- Coloured line that fills the gap between a robot's shoulder yoke and its chest plate.
- x is from the middle, z from the hip axis.
- Yoke's lower edge: level at z 502, rounded by 45 mm near x 98, then down through (136, 452) toward (170, 372).
- Chest plate's upper edge: z 496.5 from x 48 to 96, then down to (129.5, 452). In the middle it dips to z 487 within x ±33. The plate stands 2.6 mm off the chest and comes off by hand.
- A camera band's edge runs from (131.5, 443) down to (88, 351).
- Chest shell behind: curved, half width 161 mm at z 445, with side flats at x ±152 and round shoulder openings, 98 mm across, at z 427.
- Arms swing past the flats. 40 a year.

A strip about 5 mm wide on a double-curved chest has no flat pattern to cut from sheet. It is printed in resin to the chest's surface, painted in its own colour and bonded. A painted line would need masking on every shell.

It is one piece from shoulder to shoulder, so no joints show and one bonding places both sides. It keeps 0.2 mm off yoke and chest plate, which lets the chest plate come off without scraping it. The camera band stays about 2.2 mm away, seen from the front. In the middle a bar about 15 mm high fills the plate's dip and stiffens the strip for handling.

The trim stands 2.2 mm off the chest, 0.4 mm lower than the plate, so the plate's edge takes a rub first. Its ends stop at the shoulder openings, a few millimetres short of the flats at x ±152, out of the arms' way.

The part in build123d (millimetres):

```python
"""Chest trim."""

import math
from bisect import bisect
from functools import cache
from itertools import accumulate
from build123d import *

SHOULDER_Z = 427
BOND = 0.15  # adhesive under trims and pads
TORSO_ROWS = [(50, 99, -84, 80, 3.6, 2.8), (120, 103, -84, 82, 3.4, 2.7), (170, 109, -85, 85, 3.2, 2.6), (260, 130, -88, 98, 3, 2.4), (340, 148, -91, 116, 3, 2.4),
              (392, 154, -92, 123, 3, 2.4), (445, 161, -86, 124, 2.9, 2.4), (480, 164, -75, 118, 2.8, 2.4), (538, 164, -70, 112, 2.8, 2.4)]
TORSO_TOP = (46, 0.55)
TORSO_W = 152
YOKE_LINE = [(0, 502), (98, 502, 45), (136, 452), (170, 372)]


def outline(corners):
    """A face through corners (u, v) or (u, v, radius)."""
    points, ends = [Vector(*c[:2]) for c in corners], []
    for k, corner in enumerate(corners):
        here = points[k]
        if len(corner) < 3 or not corner[2]:
            ends.append((here, None, here))
            continue
        back, on = (points[k - 1] - here).normalized(), (points[(k + 1) % len(points)] - here).normalized()
        half = math.radians(back.get_angle(on)) / 2
        run = corner[2] / math.tan(half)
        ends.append((here + back * run, here + (back + on).normalized() * (corner[2] / math.sin(half) - corner[2]), here + on * run))
    edges = []
    for (start, middle, end), following in zip(ends, ends[1:] + ends[:1]):
        edges += [Edge.make_three_point_arc(start, middle, end)] if middle else []
        edges += [Edge.make_line(end, following[0])] if (end - following[0]).length > 1e-6 else []
    face = Face(Wire(edges))
    return face if face.normal_at().Z > 0 else -face


def grown(corners, by):
    """The same corners with every side moved outward."""
    points = [Vector(*c[:2]) for c in corners]
    turn = math.copysign(1, sum(a.cross(b).Z for a, b in zip(points, points[1:] + points[:1])))
    out = []
    for k, corner in enumerate(corners):
        a, b = (points[k] - points[k - 1]).normalized(), (points[(k + 1) % len(points)] - points[k]).normalized()
        na, nb = Vector(a.Y, -a.X) * turn, Vector(b.Y, -b.X) * turn
        moved = points[k] + (na + nb) * (by / (1 + na.dot(nb)))
        radius = corner[2] + by * turn * math.copysign(1, a.cross(b).Z) if len(corner) > 2 and corner[2] else 0
        out.append((moved.X, moved.Y, max(radius, 0)))
    return out


def both_sides(half):
    """An outline that is symmetric about u = 0, from its right half."""
    right = [c for c in half if c[0]]
    return right + [(-c[0], *c[1:]) for c in reversed(right)]


def oblong(u0, u1, v0, v1, radius=0):
    return [(u0, v0, radius), (u1, v0, radius), (u1, v1, radius), (u0, v1, radius)]


def prism(shape, plane, start, end):
    face = shape if isinstance(shape, Face) else outline(shape)
    return Solid.extrude(plane.offset(start) * face, plane.z_dir * (end - start))


def along_y(shape, y0, y1):
    """An outline in (x, z), extruded."""
    return prism(shape, Plane.XZ, -y1, -y0)


def block(x0, x1, y0, y1, z0, z1):
    return Solid.make_box(abs(x1 - x0), abs(y1 - y0), abs(z1 - z0), Plane((min(x0, x1), min(y0, y1), min(z0, z1))))


def common(a, b):
    return Compound(a.intersect(b).solids())


def keep(solid):
    add(solid, mode=Mode.INTERSECT, clean=False)


X = Vector(1, 0, 0)


def rods(points, way, d, length):
    return [Solid.make_cylinder(d / 2, length, Plane(Vector(point), z_dir=way)) for point in points]


def cross_section(z, half, front, back, full_front, full_back):
    """A superellipse at height z, as a front and a rear spline."""
    middle, edges = (front + back) / 2, []
    for reach, power in ((back - middle, full_back), (front - middle, full_front)):
        fine = [(half * math.copysign(abs(math.cos(t)) ** (2 / power), math.cos(t)), middle + reach * (abs(math.sin(t)) ** (2 / power) if 0 < k < 240 else 0), z)
                for k, t in ((k, k * math.pi / 240) for k in range(241))]
        run = [0, *accumulate(map(math.dist, fine, fine[1:]))]
        spots = [(bisect(run, s := run[-1] * k / 12) - 1, s) for k in range(1, 12)]
        points = [fine[0], *(tuple(p + (q - p) * (s - run[i]) / (run[i + 1] - run[i]) for p, q in zip(fine[i], fine[i + 1])) for i, s in spots), fine[-1]]
        ways = [Vector(0, math.copysign(run[-1] / 12, way * reach), 0) for way in (1, -1)]
        edges.append(Edge.make_spline([Vector(p) for p in points], ways, parameters=list(range(13)), scale=False))
    return Wire(edges)


def closing(row, depth, taper):
    """Rows that close an end over depth: a barrel about x at taper 0, a dome at taper 1."""
    z, half, front, back, *full = row
    middle = (front + back) / 2
    return [(z + depth * (1 - math.sqrt(1 - f * f)), half * (1 - taper * (1 - f)), middle + (front - middle) * f, middle + (back - middle) * f, *full)
            for f in (0.12, 0.2, 0.3, 0.4, 0.5, 0.6, 0.7, 0.8, 0.87, 0.93, 0.97, 0.99, 1)]


def evenly(rows, pace):
    """Rows at steps that are even for pace, on curves through the given ones that never overshoot them."""
    steps = [math.hypot(b[0] - a[0], max(abs(v - u) for u, v in zip(a[1:4], b[1:4]))) for a, b in zip(pace, pace[1:])]
    rates = [[(v - u) / h for u, v in zip(a, b)] for a, b, h in zip(rows, rows[1:], steps)]
    slopes = [rates[0], *([2 * p * q / (p + q) if p * q > 0 else 0 for p, q in zip(a, b)] for a, b in zip(rates, rates[1:])), rates[-1]]
    out, count = [], min(max(round(sum(steps) / 18), 7), 32)
    for i in range(count):
        s, k = i * sum(steps) / (count - 1), 0
        while k < len(steps) - 1 and s > steps[k]:
            s, k = s - steps[k], k + 1
        t, h = s / steps[k], steps[k]
        out.append([(1 + 2 * t) * (1 - t) ** 2 * a + t * (1 - t) ** 2 * h * p + t * t * (3 - 2 * t) * b + t * t * (t - 1) * h * q
                    for a, b, p, q in zip(rows[k], rows[k + 1], slopes[k], slopes[k + 1])])
    return out


@cache
def lofted(rows):
    return Solid.make_loft([cross_section(*row) for row in rows])


def skin(rows, inset=0.0, start=None, end=None):
    """A smooth solid through rows. inset moves its surface inward (outward if negative); start and end, (depth, taper), close it."""
    def slope(k, i):
        a, b = rows[max(k - 1, 0)], rows[min(k + 1, len(rows) - 1)]
        return math.hypot(1, (b[i] - a[i]) / (b[0] - a[0]))

    def laid(by):
        out = [(r[0], r[1] - by * slope(k, 1), r[2] + by * slope(k, 2), r[3] - by * slope(k, 3), *r[4:]) for k, r in enumerate(rows)]
        for way, how in ((1, start), (-1, end)):
            first, *rest = out[::way]
            first = (first[0] + way * (by if how else -0.2 * (by > 0)), *first[1:])
            out = ((closing(first, way * (how[0] - by), how[1]) if how else [first]) + rest)[::way]
        return out

    return lofted(tuple(map(tuple, evenly(laid(inset), laid(0)))))


def overlay(body, patch, height):
    """A plate that follows a skin within the patch, on a film of adhesive."""
    return common(body(-height), patch).cut(body(-BOND))


@cache
def torso_skin(inset=0.0):
    return skin(TORSO_ROWS, inset, end=TORSO_TOP)


def between(z0, z1, y0=-400, y1=400):
    return block(-400, 400, y0, y1, z0, z1)


def yoke_region(by=0.0):
    return along_y(grown(both_sides(YOKE_LINE + [(170, 600)]), by), -200, 200)


CHEST_PLATE = [(0, 382), (84, 382, 36), (129.5, 452, 5), (96, 496.5, 40), (48, 496.5), (33, 487, 8)]
CHEST_BAND = [(0, 351), (88, 351, 26), (131.5, 443), (128, 449), (0, 449)]


def front_patch(half, by=0.0):
    return along_y(grown(both_sides(half), by), -200, -10)


with BuildPart() as trim:
    strip = common(yoke_region(5.5).cut(yoke_region(0.2)).fuse(along_y(oblong(-52, 52, 484, 500), -200, 200)), between(396, 600, -200, -22))
    add(overlay(torso_skin, strip.cut(front_patch(CHEST_PLATE, 0.2), front_patch(CHEST_BAND, 0.2), *rods([(-200, 0, SHOULDER_Z)], X, 98, 400)), 2.2))
    keep(block(-TORSO_W, TORSO_W, -200, 0, 0, 600))

result = trim.part
```
